In a lantern's hollow frame, two side tubes enter an upright centre tube from opposite sides. A ferrule reinforces each joint. Distances are from the centre tube's axis.

- Centre tube: 24 mm outside diameter.
- Side tube: 14 mm outside diameter, entering square. It is straight out to 11.6 mm, then curves down on a 56 mm radius.
- A sliding collar, 24.6 mm inside and 25.8 mm outside, rises along the centre tube. The ferrule's underside is its end stop, against a pull of up to 15 N.
- About 220 °C, with soot and rain.
- The joint must be filled all round, as the frame carries the flame's air.
- 100,000 a year, two to a lantern.

At 220 °C the joint is silver-brazed, so the ferrule needs an even, narrow gap to both tubes. I roll it from 0.38 mm DC01 strip on a progressive tool, with the end profile cut in the flat.

It is 15 mm across outside and leaves 0.12 mm round the side tube. The inner end is coped to a radius of 12.12 mm, which leaves the same gap on the centre tube.

The outer end is 15 mm from the axis. There the side tube's underside, which bends on 56 − 7 = 49 mm, has come down by about 3.4² / (2 × 49) = 0.12 mm, which uses up the whole gap. It touches only at the lip: 1 mm further in, 0.12 − 2.4² / (2 × 49) = 0.06 mm is left, so the braze still runs round underneath. A longer ferrule would bind on the bend.

The open seam, about 0.2 mm wide, lies on the flank, where the cope leaves 5.5 mm of length. The underside is therefore whole metal where the collar strikes it.

The part in CadQuery (millimetres):

```python
"""Ferrule. X points down along the centre tube's axis, and Z out along the side tube."""

from math import cos, radians, sin
import cadquery as cq

THIN = 0.38
CENTRE_D = 24
FERRULE_D, FERRULE_END, COPE_R = 15, 15, CENTRE_D / 2 + 0.12  # its end is measured from the centre tube's axis


def polar(r, angle):
    return (r * cos(radians(angle)), r * sin(radians(angle)))


def ferrule_section():
    """The section of a socket round the tube's end, with a short straight at each side of its slit."""
    outer = FERRULE_D / 2
    inner = outer - THIN
    start, sweep = -90, 351
    middle, end = start + sweep / 2, start + sweep
    return (
        cq.Workplane("XY")
        .moveTo(-0.5, -outer)
        .lineTo(0, -outer)
        .threePointArc(polar(outer, middle), polar(outer, end))
        .polarLine(0.5, end + 90)
        .polarLine(THIN, end + 180)
        .polarLine(0.5, end - 90)
        .threePointArc(polar(inner, middle), (0, -inner))
        .lineTo(-0.5, -inner)
        .close()
    )


cope = cq.Workplane("YZ").circle(COPE_R).extrude(FERRULE_D, both=True)

result = ferrule_section().extrude(FERRULE_END).cut(cope)  # coped to the centre tube
```
